A laser range finder turns at 300 rpm on top of a floor robot and needs a housing that turns with it. Heights are in mm from the turntable's top face, positions from its axis.
- Fixed from below by two 2.6 × 8 thread-forming screws through 3 mm holes in the turntable at (±23, 0). The turntable is 1.6 thick there, and its top face is 56.9 across.
- The range finder is 22 × 38 and 16.4 high. Its two lenses, 9 across, face +x at x = 18, y = ±11, height 10.9. Its ears reach y = ±27.2.
- The housing passes through a fixed opening 63 wide, from height 1.7 to 4.9. Below that, fixed posts leave a radius of 30.7; above it, others leave 31.5.
- A fixed cap overhead has its underside at 24.9.
- The infrared beams go out and come back through the housing's wall in front of the lenses, at every angle of its turn.
- Household dust; the inside should stay hidden.
- 200,000 a year.

The housing turns with the range finder, so the beams always cross the same two patches of wall, in front of the lenses. A separate window there would need a joint, so the housing is a single cup in dark polycarbonate that infrared passes. Injection moulding gives it a smooth, even wall in a two-plate mould.

It is 60 mm across at the foot, which leaves 1.5 mm to the fixed opening all round and 0.7 mm to the posts below it, the tightest gap to a fixed part. Inside it is 55.8 mm at the foot, so the range finder's ears clear the 2.1 mm wall by over 0.6 mm. The top is at 20.4, above the range finder and 4.5 mm below the cap. The sides taper by 1° for release.

The wall's thickness keeps dust out at the foot. It overlaps the turntable's top face by over 0.5 mm, and by over 0.3 mm when the screws shift 0.2 mm in their holes. A 1.6 mm wall would overlap it by less than 0.1 mm, and that shift would open a gap. The roof is 2.1 mm too, so the part fills and cools evenly.

Two bosses hang from the roof to the turntable and take the screws from below, so no screw breaks the outside. Their holes are 2.3 mm at the mouth and taper to 2.17 mm at the screw's tip, on average 0.86 of the 2.6 mm screw. A 2.05 mm hole would be 0.79 of it at most, too tight for polycarbonate, which cracks under lasting strain. The front boss stands on the centreline between the two lenses, clear of both. The part is round and its bosses lie opposite each other, so it adds little imbalance.

The model, in FreeCAD:

```python
"""Lidar head. Dark, and clear to infrared. The turntable's top face is at z = 73.6."""

import math

import FreeCAD as App
import Part
from FreeCAD import Vector

DRAFT = 1
FINE_DRAFT = 0.6
PILOT = 2.3  # for a 2.6 screw in polycarbonate; the hole narrows to 2.17 at the screw's tip
BOSS = 6.2
HEAD_R = 30
WALL = 2.1  # overlaps the turntable's edge by 0.5, against dust
HEAD_TOP = 94
TABLE_H = 72


def drafted(d, z0, z1, draft=DRAFT, centre=(0, 0)):
    """The disc, true to size at z0, extruded to z1 and narrowing on the way."""
    h = abs(z1 - z0)
    way = Vector(0, 0, 1 if z1 > z0 else -1)
    r = d / 2
    return Part.makeCone(r, r - h * math.tan(math.radians(draft)), h, Vector(*centre, z0), way)


def bosses(shape, points, foot, top, d=BOSS):
    """Screw bosses, cored to their foot."""
    d_foot = d + 0.02 * abs(top - foot)
    shape = shape.fuse([drafted(d_foot, foot, top, FINE_DRAFT, c) for c in points])
    return shape.removeSplitter().cut(pilots(points, top, foot))


def pilots(points, mouth, end):
    return [drafted(PILOT, mouth, end, FINE_DRAFT, c) for c in points]


HEAD_SCREWS = [(23, 0), (-23, 0)]
TABLE_TOP = TABLE_H + 1.6

p = drafted(2 * HEAD_R, TABLE_TOP, HEAD_TOP)
p = p.cut(drafted(2 * (HEAD_R - WALL), TABLE_TOP, HEAD_TOP - WALL))
p = bosses(p, HEAD_SCREWS, HEAD_TOP - WALL, TABLE_TOP, d=BOSS - 0.8)

result = p.removeSplitter()
Part.show(result)
```
